A small bracket joins cross axles in a toy robot where two assemblies stand only 4.2 mm apart. From a corner axle at (0, 0), it must take parallel axles at (8, 0), (16, 0), (0, 8) and (0, 16) mm; each is a cross, 4.8 mm over the tips with 1.8 mm arms along x and y, pushed in by hand. In its hardest place it hangs on the axles at (8, 0) and (16, 0) and holds a stop axle at (0, 16). A lifting arm presses that axle with 10.4 N toward the corner, 10 mm to one side of the bracket's middle plane. The robot is used indoors, and 500,000 brackets are needed a year.

The 4.2 mm gap sets the thickness: 3.9 mm leaves room to slide the bracket in. Two legs carry the five cross holes, and a 2.4 mm rim closes the quarter circle, so the legs brace each other while the middle stays open.

The stop load bends the leg out of its plane by 10.4 × 10 = 104 N mm. At a cross hole, two walls of 1.4 mm remain, with a section modulus of 2.8 × 3.9²/6 = 7.1 mm³. That gives 15 MPa even without the rim's help, which ABS bears.

It is injection moulded, parted at half thickness. Core pins from both halves meet there, so each hole grips at its waist, 0.02 mm under the axle, and opens by 0.6° toward both faces. The outside has 1° of draft.

The model, in build123d:

```python
"""Quarter arc."""

from functools import cache
from build123d import *

PITCH = 8
BEAM_W = 7.6  # leaves a 1.4 wall on each side of a cross hole
DRAFT, GRIP_DRAFT = 1, 0.6
AXLE, AXLE_ARM = 4.8, 1.8
AXLE_GRIP = 0.02
ARC_R, ARC_T = 2 * PITCH, 3.9
Z = Vector(0, 0, 1)


def drafted(outline, start, end, angle=DRAFT):
    """The outline drawn out from height start to height end, narrowing by the draft."""
    neutral = Plane((0, 0, start), z_dir=Z if end > start else -Z)
    prisms = [Solid.extrude(Pos(Z=start) * face, Z * (end - start)) for face in outline.faces()]
    return Part([p.draft([f for f in p.faces() if abs(f.normal_at().Z) < 0.1], neutral, angle) for p in prisms])


def cross(grip=0):
    with BuildSketch() as sketch:
        Rectangle(AXLE + 1, AXLE_ARM - grip)
        Rectangle(AXLE_ARM - grip, AXLE + 1)
        Circle((AXLE - grip) / 2, mode=Mode.INTERSECT)
    return sketch.sketch


@cache
def axle_hole(up=PITCH / 2, down=PITCH / 2, grip=AXLE_GRIP):
    """A cross hole that grips at z = 0 and opens toward both mouths."""
    with BuildPart() as hole:
        for end in filter(None, (up, -down)):
            add(drafted(cross(grip), 0, end, -GRIP_DRAFT))
    return hole.part


ARC_HOLES = [(0, 0), (PITCH, 0), (ARC_R, 0), (0, PITCH), (0, ARC_R)]

with BuildPart() as arc:
    with BuildSketch(mode=Mode.PRIVATE) as outline:
        Circle(ARC_R)
        Rectangle(2 * ARC_R, 2 * ARC_R, align=(Align.MIN, Align.MIN), mode=Mode.INTERSECT)
        offset(amount=BEAM_W / 2)
    with BuildSketch(mode=Mode.PRIVATE) as window:
        Circle(ARC_R + BEAM_W / 2 - 2.4)
        with Locations((BEAM_W / 2, BEAM_W / 2)):
            Rectangle(2 * ARC_R, 2 * ARC_R, align=(Align.MIN, Align.MIN), mode=Mode.INTERSECT)
        fillet(window.vertices(), 1)
    add(drafted(outline.sketch, 0, ARC_T / 2))
    add(drafted(window.sketch, 0, ARC_T, -DRAFT), mode=Mode.SUBTRACT)
    mirror(about=Plane.XY)
    with Locations(*ARC_HOLES):
        add(axle_hole(), mode=Mode.SUBTRACT)

result = arc.part
```
